A hollow motor shaft drives the gear of a robot joint while a cable tube stands inside it. Axial positions run from the rear face of the front bearing, positive to the rear.

| Neighbour | Size | Position |
|---|---|---|
| Rotary seal lip | Ø32 | about -44 |
| Gear's wave generator | Ø34 bore with one flat | -38.5 to -27 |
| Front bearing, held both ways | 35 x 47 x 7 | -7 to 0 |
| Magnet ring, bonded | Ø38 bore | 5.5 to 35.5 |
| Rear bearing, spring loaded forward | 35 x 47 x 7 | 40 to 47 |
| Brake disc, floating | Ø34 bore with one flat | 50.5 to 59 |
| Encoder hub, sliding ±0.6 | Ø32 bore | from 65.6 |

- The cable tube is Ø26 and must never touch.
- Nothing may stand behind 73.5.
- Torque: 2.7 N·m from the motor, 2.5 N·m from the brake. Speed: about 2,400 rpm.
- 4,000 a year.

The cable tube sets the inside and the bearings set the outside, which leaves a thin steel sleeve. A Ø29 bore clears the tube by 1.5 mm all round. Torque hardly matters: where the wave generator's flat thins the wall to 1.7 mm, 2.7 N·m gives about 1 MPa.

The shaft is turned from 42CrMo4 tube, and its seats are ground. Diameters step down from the middle to both ends, so each piece slides over the smaller seats to its own.

- The magnet seat, Ø37.96, is the largest step. Its two ends are the bearings' shoulders.
- Journals are Ø35.01, for a light press.
- The wave generator's seat is 0.03 mm oversize, so it is pressed on. A flat 0.8 mm deep sets its angle, and a groove ahead of it takes a retaining ring.
- The brake disc's seat is 0.03 mm undersize with the same flat, so the disc can float.
- The Ø32 land at the front is hardened against wear by the seal's lip.

The part in OpenSCAD (millimetres):

```openscad
// Large rotor shaft. z points to the rear, and the rear face of the front bearing is at z = 48.

$fn = 180;

CAM_FRONT = 9.5;
CLIP_GROOVE = 1.3;
BEARING_W = 7;
SEAL_LAND = [2.5, 6.1];
CLIP_DEPTH = 0.6;

bore = 29;
journal = 35;
tail_d = 32;
brake_length = 19;
spline_back = 18;
seat = 50;
casing_end = 92;

cam_back = spline_back + 3;
front_bearing = seat - 2 - BEARING_W;
rear_bearing = casing_end - 4;
end_back = casing_end + 6;
brake_back = end_back + brake_length;
tail = brake_back - 4;
shaft_end = brake_back + 4.5;
drive_d = journal - 1;
nose_d = journal - 3;

// depth of the flats on a rotor shaft, and its oversize in the wave generator, which then slips at 15 times the motor's peak
FLAT = 0.8;
CAM_PRESS = 0.03;

// The ground rounds: seal land, wave generator, the two k5 journals, brake disc and encoder hub.
land_r = nose_d / 2;
cam_r = (drive_d + CAM_PRESS) / 2;
journal_r = (journal + 0.01) / 2;
disc_r = (drive_d - 0.03) / 2;
tail_r = (tail_d - 0.02) / 2;

magnet_r = journal / 2 + 1.48;
shoulder = front_bearing + BEARING_W;

// For the rings before the wave generator and the front bearing: the shaft's diameter, and the rear flank.
shaft_grooves = [[drive_d, CAM_FRONT], [journal, front_bearing]];

shaft_flats = [[5.5, cam_back], [end_back - 1, shaft_end + 1]];

// A lathe profile: corners [r, z], or [r, z, size] where they are chamfered.
function chamfered(corners) = [
    for (k = [0 : len(corners) - 1])
        let (c = corners[k], p = [c[0], c[1]], n = len(corners))
            each len(c) == 2 ? [p] : [
                for (j = [k + n - 1, k + 1])
                    let (o = corners[j % n], q = [o[0], o[1]])
                        p + (q - p) * c[2] / norm(q - p)
            ]
];

module shaft_profile() {
    polygon(chamfered([
        [bore / 2, SEAL_LAND[0]],
        [land_r, SEAL_LAND[0], 0.5],
        [land_r, SEAL_LAND[1]],
        [cam_r, 7],
        [cam_r, cam_back],
        [journal_r, cam_back, 0.2],
        [journal_r, shoulder],
        [magnet_r, shoulder],
        [magnet_r, rear_bearing, 0.3],
        [journal_r, rear_bearing],
        [journal_r, end_back - 1, 0.2],
        [disc_r, end_back - 1],
        [disc_r, tail],
        [tail_r, tail],
        [tail_r, shaft_end, 0.4],
        [bore / 2, shaft_end]
    ]));
}

module ring(inner_d, outer_d, z0, z1) {
    rotate_extrude()
        translate([inner_d / 2, z0])
            square([(outer_d - inner_d) / 2, z1 - z0]);
}

module flat_tool(z0, z1) {
    translate([drive_d / 2 - FLAT, -15, z0])
        cube([5, 30, z1 - z0]);
}

difference() {
    rotate_extrude() shaft_profile();

    for (g = shaft_grooves)
        ring(g[0] - 2 * CLIP_DEPTH, g[0] + 1, g[1] - CLIP_GROOVE, g[1]);

    for (span = shaft_flats)
        flat_tool(span[0], span[1]);
}
```
